Behind the video board of a toy quadcopter's camera, a cover closes the case, holds the board and lets out its leads. Take the lens axis as z, pointing forward from the joint with the front half, and y as up. The front half's rim is 48 × 30 mm with 3.5 mm corners, centred at x = −6.5, and has tabs that reach 1.2 mm into the cover at x = −21.5. The board's rear face is at z = −1.8, with screw holes at (−12.2, −9.8) and (12.2, 9.8) for 1.7 × 6 mm screws. Three 0.7 mm leads, soldered to it at x = −9, cross it side by side at y = 8 and leave through a rubber grommet made for a 4 mm hole in a 1 mm panel. They get tugged; the solder joints mustn't. The module gives off 1 W. The top wall strikes a fixed stop 3.5 mm behind the joint when the camera tilts fully down. There is 12 mm of room behind the joint, and 60,000 are made a year.

A plain drafted tub does most of this, so it is injection moulded in PP with a 0.75 mm wall. It is 8.7 mm deep.

Two hollow posts, 5.4 mm across, reach from the rear wall to the board and press on it round the screw holes. The screw heads sit sunk inside them on 1 mm floors, within reach of the bosses in front.

The leads run under a small rib at x = −5 that ends 0.53 mm from the board. It squeezes the 0.7 mm leads by a quarter, which steadies them but won't stop a real tug. The 0.75 mm wall behind the rib gives by about 0.06 mm per newton, so 0.175 mm of squeeze presses with 3 N at most, and at a friction of 0.3 on both rib and board the leads slip at about 2 N. A hand easily pulls 10 N, which would reach the solder. So the three leads are threaded through the grommet and knotted together inside it before they are soldered, with some slack between knot and solder: the knot, about 4 mm thick, can't follow them through the grommet's 2.5 mm bore, and there is 4.7 mm for it between grommet and board.

They leave through the 4 mm hole at (2, 8). The wall is thickened to 0.95 mm round it, because a 0.75 mm wall would leave the grommet loose in its 1 mm groove.

Five slots of 8 × 1.4 mm behind the board let its heat out.

CAD program (build123d, mm):

```python
"""Camera back."""

import math
from build123d import *

TRIM_WALL = 0.75  # in PP
DRAFT = 1  # bosses, ribs and pockets
CLEAR_D = 2
COUNTERBORE_D = 3.7
CUP_D = 5.4
CASE_W = 48
CASE_H = 30
CASE_X = -6.5
CASE_R = 3.5
CASE_BACK = 8.7
CASE_DRAFT = 2
CASE_SCREWS = [(-12.2, -9.8), (12.2, 9.8)]
WIFI_BOARD = (42, 25, 0.8)
LEAD_D = 0.7
LEAD_HOLE = (2, 8)
LEAD_CLAMP_X = -5
GROMMET_HOLE = 4
GROMMET_GROOVE = 1
GROMMET_D = 6.5
UP = (Align.CENTER, Align.CENTER, Align.MIN)


def tan(degrees):
    return math.tan(math.radians(degrees))


def boss(d, end, root, draft=DRAFT, mode=Mode.ADD):
    """A round post along z, d across at its free end, which widens toward its root."""
    wide = d / 2 + abs(root - end) * tan(draft)
    with Locations((0, 0, min(end, root))):
        Cone(*((d / 2, wide) if end < root else (wide, d / 2)), abs(root - end), align=UP, mode=mode)


def bore(d, z0, z1, mode=Mode.SUBTRACT):
    with Locations((0, 0, min(z0, z1))):
        Cylinder(d / 2, abs(z1 - z0), align=UP, mode=mode)


def rib(length, width, end, root, draft=0.5, mode=Mode.ADD):
    """A drafted block along z, length by width at its free end."""
    grow = 2 * abs(root - end) * tan(draft)
    add(Solid.make_loft([Wire.make_rect(length + g, width + g, Plane.XY.offset(z)) for z, g in ((end, 0), (root, grow))], True), mode=mode)


def tub(width, length, corner, start, end, draft, at=(0, 0), edge=0):
    """A drafted block with round corners, which narrows from start to end."""
    with BuildPart() as block:
        with BuildSketch(Plane.XY.offset(start)):
            with Locations(at):
                RectangleRounded(width, length, corner)
        extrude(amount=end - start, taper=draft)
        if edge:
            fillet(block.edges().group_by(Axis.Z)[-1 if end > start else 0], edge)
    return block.part


def camera_back_body(depth):
    return tub(CASE_W - 2 * depth, CASE_H - 2 * depth, CASE_R - depth, 0, depth - CASE_BACK, CASE_DRAFT, (CASE_X, 0), 2 - depth)


board = -1 - WIFI_BOARD[2]
with BuildPart() as back:
    add(camera_back_body(0))
    add(camera_back_body(TRIM_WALL), mode=Mode.SUBTRACT)
    with Locations(*CASE_SCREWS):
        boss(CUP_D, board, TRIM_WALL / 2 - CASE_BACK)
        boss(COUNTERBORE_D, board - 1, -CASE_BACK, mode=Mode.SUBTRACT)
        bore(CLEAR_D, board - 1, board)
    with Locations((LEAD_CLAMP_X, LEAD_HOLE[1])):  # pinches the leads on the board and steadies them; a knot inside the grommet takes their pull
        rib(TRIM_WALL, 4, board - 0.75 * LEAD_D, TRIM_WALL / 2 - CASE_BACK, DRAFT)
    with Locations(LEAD_HOLE):  # the wall fills the grommet's groove
        boss(GROMMET_D + 0.5, GROMMET_GROOVE - 0.05 - CASE_BACK, TRIM_WALL / 2 - CASE_BACK)
    with BuildSketch(Plane.XY.offset(-CASE_BACK)):
        with Locations(LEAD_HOLE):
            Circle(GROMMET_HOLE / 2)
        with Locations((CASE_X, -3)):  # vents behind the board
            with GridLocations(3.2, 0, 5, 1):
                SlotOverall(8, 1.4, rotation=90)
    extrude(amount=GROMMET_GROOVE, mode=Mode.SUBTRACT)

result = back.part
```
